Beside each drive pulley of a tracked pool robot, an idler presses on the outside of the rubber track, so that the track wraps the pulley and stays tight. Count from the track's inner edge, outward; the track is 24 mm wide. The idler turns on a plastic post, 11.8 mm thick at a shoulder at 6.6 mm and 11.5 mm at its end at 20.4 mm, which takes a 16 mm washer and a screw. The post's ribs reach 15 mm from its axis at the track's inner edge and slope in to the shoulder; from 15 out to 24 mm they run on level, 0.9 mm inward of that edge. The pulley's axis is 52 mm away; the track's lugs pass round it at 31.5 mm radius. Left alone, they would pass 17 mm from the idler's axis, and must be pushed in by 2 mm. The track may also wander outward. In a jam it pulls with 200 N and wraps the idler by about 80°. It runs at 15 m/min in pool water, unlubricated; 48,000 a year.

A 2 mm push on lugs that pass at 17 mm sets the tread's radius at 19 mm. That leaves 1.5 mm to the lugs on the pulley. Acetal runs on a wet plastic post without grease, and it moulds in one shot.

In a jam the load is 2 x 200 x sin 40° = 257 N. The bore tapers with the post, from 12.2 to 11.9 mm, and bears from 7 to 20 mm, so the pressure is 257 / (11.7 x 13) = 1.7 MPa. The track's middle, at 12 mm, falls within that length, so the pull doesn't tip the wheel.

The inner side is hollow out to 16.5 mm radius, which clears the post's ribs. A recess in the outer side takes the washer and screw, with 0.4 mm of end play at each face. The rim starts 0.4 mm inward of the track's edge, so it passes the ribs' level part with 0.5 mm to spare, and with 0.1 mm when the idler has slid fully inward. Beyond the track's outer edge a flange of 23 mm radius stops it from walking off.

The model, in build123d:

```python
"""Guide wheel."""

from build123d import *

TRACK_W = 24
GUIDE_R = 19
GUIDE_POST = 12
GUIDE_HUB = 7  # the wheel's hub starts so far along the track, and the post's shoulder stands under it
WET_PLAY = 0.3


def outline(corners):
    """A flat face through corners (u, v), rounded where a radius follows."""
    with BuildSketch() as sketch:
        Polygon(*[c[:2] for c in corners], align=None)
        for u, v, r in (c for c in corners if len(c) > 2 and c[2] > 0):
            fillet(sketch.vertices().sort_by_distance((u, v, 0))[0], r)
    return sketch.face()


def turned(corners):
    """Corners (r, z) revolved about z."""
    return Solid.revolve(Plane.XZ * outline(corners), 360, Axis.Z)


bore, top = (GUIDE_POST + WET_PLAY) / 2, TRACK_W + 0.4
with BuildPart() as wheel:
    add(turned([(bore, -0.4), (GUIDE_R - 0.25, -0.4), (GUIDE_R, top), (GUIDE_R + 4, top), (GUIDE_R + 4, top + 2), (GUIDE_R - 2.4, top + 2), (GUIDE_R - 2.5, 20),
                (bore - 0.2, 20)]))
    add(turned([(0, -0.4), (GUIDE_R - 2.5, -0.4), (GUIDE_R - 2.7, 17.5), (bore + 2.4, 17.5), (bore + 2.25, GUIDE_HUB), (0, GUIDE_HUB)]), mode=Mode.SUBTRACT)

result = wheel.part
```
